- Job: the larger gear of the middle stage in a crane drive's gearbox, with a reduction of 48:13.
- Pinion: 13 teeth, module 1.25, profile shift +0.4, 20° pressure angle, centre distance 38.125 mm.
- Shaft: seat of 18.03 mm, with a key 6 x 6 x 14 that stands 2.5 mm out of it. The shoulder is at station 37.5, counted outward from the gearbox's mounting face.
- Room along the shaft: other gears turn at station 36.5 and below, and from 53.5 up.
- Room across: a parallel shaft, 14.7 mm thick, has its axis 39.375 mm away.
- Load: 18 N m at 177 rpm, in both directions; 43 N m in the hardest starts.
- Runs in splashed mineral oil, from -15 °C.
- 1,500 are needed a year.

Ratio and pinion ask for 48 teeth of module 1.25. The pinion's shift of +0.4 is matched by -0.4 here, which keeps the centre distance at 1.25 x 61 / 2 = 38.125 mm. The tips then lie on 61.5 mm and pass the neighbouring shaft with 39.4 - 30.75 - 7.35 = 1.3 mm to spare.

The gear is 15 mm wide. That fills the 17 mm between its neighbours but for 1 mm at each side.

In the hardest starts the teeth carry 43,000 / 30 = 1,430 N. I estimate 1,270 MPa on the flanks, still to be tested, which soft steel would not stand. So the gear is hobbed from 16MnCr5, case hardened and ground.

It stays a plain disc without a hub. The 18 mm bore is 0.03 mm smaller than its seat, so it is pressed on cold and has no play when the drive reverses. A broached keyway backs the fit.

The model, in FreeCAD:

```python
"""Second gear. Its face at z = 0 lies against the shaft's shoulder, at station 37.5, and z counts outward."""

import math
import FreeCAD as App
import Part
from FreeCAD import Vector

EDGE = 0.5  # the usual chamfer
SECOND_KEY = (6, 6, 14, 3.5, 2.8)
STAGE_2 = (1.25, 13, 48, 0.4)
PINION_BACKLASH, WHEEL_BACKLASH = 0.02, 0.1  # the pinions' tips stay 0.4 modules wide
SECOND_GEAR_W = 15
SECOND_SEAT_D = 18


def polar(r, degrees):
    return r * math.cos(math.radians(degrees)), r * math.sin(math.radians(degrees))


def teeth(stage, pinion):
    """Module, number, shift and backlash of a stage's pinion or wheel."""
    return (stage[0], stage[1], stage[3], PINION_BACKLASH) if pinion else (stage[0], stage[2], -stage[3], WHEEL_BACKLASH)


def tip_d(stage, pinion):
    module, count, shift, _ = teeth(stage, pinion)
    return module * (count + 2 + 2 * shift)


def tooth_gaps(stage, pinion, beyond=0.1):
    """The gaps of involute teeth, 20 degrees, with a tooth on +x; their flanks run so many modules beyond the tips."""
    (module, count, shift, backlash), angle = teeth(stage, pinion), math.radians(20)
    pitch = module * count / 2
    base, root, top = pitch * math.cos(angle), pitch + module * (shift - 1.25), tip_d(stage, pinion) / 2 + beyond * module
    thick = module * (math.pi / 2 + 2 * shift * math.tan(angle)) - backlash

    def flank(r):
        roll = math.acos(min(base / r, 1))
        return polar(r, 180 / count - math.degrees(thick / (2 * pitch) + math.tan(angle) - angle - math.tan(roll) + roll))

    outline = [(root, 0), flank(root), flank(base), flank((2 * base + top) / 3), flank(top), (top + module, 0)]
    p = [Vector(x, y, 0) for x, y in outline]
    q = [Vector(x, -y, 0) for x, y in outline]
    edges = Part.makePolygon([q[4], p[5], p[4]]).Edges
    edges.append(Part.Arc(p[4], p[3], p[2]).toShape())
    edges += Part.makePolygon([p[2], p[1], p[0], q[1], q[2]]).Edges
    edges.append(Part.Arc(q[2], q[3], q[4]).toShape())
    gap = Part.Face(Part.Wire(edges))
    return [gap.rotated(Vector(0, 0, 0), Vector(0, 0, 1), (i + 0.5) * 360 / count) for i in range(count)]


def ring(bore, outside, length, edge):
    inner, outer = bore / 2, outside / 2
    points = [
        (inner + edge, 0),
        (outer - edge, 0),
        (outer, edge),
        (outer, length - edge),
        (outer - edge, length),
        (inner + edge, length),
        (inner, length - edge),
        (inner, edge),
        (inner + edge, 0),
    ]
    profile = Part.Face(Part.makePolygon([Vector(x, 0, z) for x, z in points]))
    return profile.revolve(Vector(0, 0, 0), Vector(0, 0, 1), 360)


stage = STAGE_2
bore = SECOND_SEAT_D
key = SECOND_KEY
width = SECOND_GEAR_W

# turned by half a tooth, so that the ring's seams fall in a gap and in the keyway
gear = ring(bore, tip_d(stage, False), width, EDGE).rotated(Vector(0, 0, 0), Vector(0, 0, 1), 180 / stage[2])
gear = gear.cut(Part.makeBox(bore / 2 + key[4], key[0], width, Vector(0, -key[0] / 2, 0)))
gear = gear.cut([gap.extrude(Vector(0, 0, width)) for gap in tooth_gaps(stage, False)])

result = gear
Part.show(result)
```
